We need something to keep the battery from rattling. The battery weighs 1.35 kg and lies in a tray screwed up under the chassis floor. Its flat top measures 114 mm along the mower and 140 mm across, and sits 6 mm below the floor. Take the floor's stiffening rib as datum: it runs across the mower on the upper side, 2 mm behind the battery's middle. The battery's socket, 16 mm wide, hangs from the floor 50 mm ahead of the rib and 40 mm to the left; stay clear of it. Jolts reach 5 g upward. The part must stay on the battery when the tray comes down for service, and must make up for moulding tolerances. The space is dry. We build 40,000 mowers a year, with one each.

A jolt of 5 g lifts the battery with 1.35 × 9.81 × 5 = 66 N, and the gap varies with two mouldings, so a soft block suits better than a fitted one. I choose foam, 9 mm thick. In the 6 mm gap it is squeezed by a third and still presses if the gap opens by a millimetre.

The strip is 40 × 120 mm and lies along the rib, so its push meets the floor where it is stiff. It ends 20 mm ahead of the rib, well short of the socket. Over 4,780 mm² the 66 N needs 14 kPa. The foam must still give that when the gap has opened to 7 mm and squeezes it by only 2 mm in 9, or 22%; this sets its least firmness.

Self-adhesive sheet is cut on a steel-rule die and stuck to the battery, so it comes out with it. The corners have a 5 mm radius.

The part in FreeCAD (millimetres):

```python
"""Battery pad."""

import FreeCAD as App
import Part
from FreeCAD import Vector

PAD_PLAN, PAD_T = (-20, 20, -60, 60), 9  # a strip under the floor's middle rib
PAD_R = 5


def make_battery_pad():
    x0, x1, y0, y1 = PAD_PLAN
    block = Part.makeBox(x1 - x0, y1 - y0, PAD_T, Vector(x0, y0, 0))
    corners = [e for e in block.Edges if e.BoundBox.ZLength > PAD_T / 2]
    return block.makeFillet(PAD_R, corners)


result = make_battery_pad()
Part.show(result)
```
